A fuse holder hooks over the upper lip of a 35 mm top-hat rail, and this part must snap behind the lower lip and hold it there. Heights are from the rail's middle, depths forward from its face.
- Lower lip: edge at height −17.5, 1 mm thick, from depth 0 back to −1.
- Anchorage in the holder: a T-shaped slot at height −18.05. Its neck is 1.46 mm wide from depth 14.8 to 16; its head is 4.46 mm wide from 16 to 18.
- Space between the holder's side walls: 14.9 mm. Nothing may lie further back than −4.
- Lower end wall of the holder: from height −41 to −39.5. Its back edge is at depth 0.
- Pressing the holder onto the rail must engage it without a tool. A screwdriver at the holder's lower end, height −41, must release it.
- It should press on the rail, so that the holder doesn't rattle.
- Air about 59 °C; 1,000 V nearby, so it must be flame-retardant.
- 58,000 a year.

Snap, hold and release can all come from one sprung piece, moulded in flame-retardant PA6, which is tough enough to flex.

A 1.5 mm thick arm hangs from a T-shaped head in the holder's slot. Its barb stands 1.3 mm proud and has a 45° ramp, so the rail's edge pushes it aside as the holder goes on. The arm is drawn 0.2 mm into the rail's edge. Once fitted it stays slightly bent and presses on the rail.

To pass the lip, the barb moves 1.5 mm on a free length of 16.1 mm. The strain is 1.5 × 1.5 × 1.5 / 16.1² = 1.3%, which PA6 takes without cracking.

That sum needs a free tail, and with the holder's end wall at depth 0 the tail isn't free. The bend tilts the arm's end by 1.5 × 1.5 / 16.1 = 0.14 rad, which swings the tail's end, 23 mm away, 3.2 mm forward. The holder's end wall leaves it only 1.5 mm. So the tail strikes the wall about halfway and stiffens the catch, and its edge may slip out past the wall and hang there, with the barb off the lip. The holder's designer is therefore asked to end that wall at depth 5 instead of 0, before the parts are made. The gap is then 6.5 mm. With the barb clear of the lip, 3.3 mm of it is left for the screwdriver's blade, and the tail meets the wall only if the barb is pulled 3 mm, twice as far as it needs. A wall that ends at depth 2.5 would free the tail too, but leave the blade only 0.8 mm.

A tail runs down to the holder's lower end, where an upturned edge gives a screwdriver something to pull. The catch is 14.1 mm wide, nearly the whole space. It parts on its middle plane, with draft to both sides, so the mould needs no slides.

The part in CadQuery (millimetres):

```python
"""Rail catch. A sprung arm with a ramped nose behind the rail's lower lip, and a tail for a screwdriver."""

import cadquery as cq

RAIL_W = 35
FOOT_SLOT = 1.3
FOOT_BACK = 4
HOLDER_W = 17.9
HOLDER_H = 82
HOLDER_WALL = 1.5
DRAFT = 0.5
HOLDER_ROOM = HOLDER_W / 2 - HOLDER_WALL  # to each side of the parting
ROOT = 0.4
CATCH_T, CATCH_REACH, CATCH_ROOT, CATCH_HEAD = 1.5, 1.3, 16, (4.5, 2)
CATCH_GRIP = 0.2  # the arm is drawn so far into the rail that it presses on


def drafted(outline, depth, plane="YZ", angle=DRAFT):
    """A prism on an outline in the plane, with the mould's draft."""
    return cq.Workplane(plane).polyline(outline).close().extrude(depth, taper=angle)


def bar(y0, z0, y1, z1):
    """A drafted half of a straight bar, between two corners."""
    return drafted([(y0, z0), (y1, z0), (y1, z1), (y0, z1)], HOLDER_ROOM - ROOT)


face, (head_w, head_h), back, end = CATCH_GRIP - RAIL_W / 2, CATCH_HEAD, 0.2 - FOOT_BACK, -HOLDER_H / 2
rear, arm = face - CATCH_T, face - CATCH_T / 2

nose = drafted(
    [(rear, back), (face - 0.5, back), (face + CATCH_REACH, -2), (face + CATCH_REACH, -FOOT_SLOT), (rear, -FOOT_SLOT)],
    HOLDER_ROOM - ROOT,
)
head = (
    bar(arm - head_w / 2, CATCH_ROOT, arm + head_w / 2, CATCH_ROOT + head_h)
    .edges("not(<X or >X)")
    .chamfer(ROOT)
)

# The bars run on into each other, so that their drafted ends are buried
catch = (
    nose
    .union(bar(rear, -2, face, CATCH_ROOT + head_h / 2))
    .union(head)
    .union(bar(end, back, arm, back + CATCH_T))
    .union(bar(end, back, end + CATCH_T, -1.5))
    .mirror("YZ", union=True)
)

result = catch
```
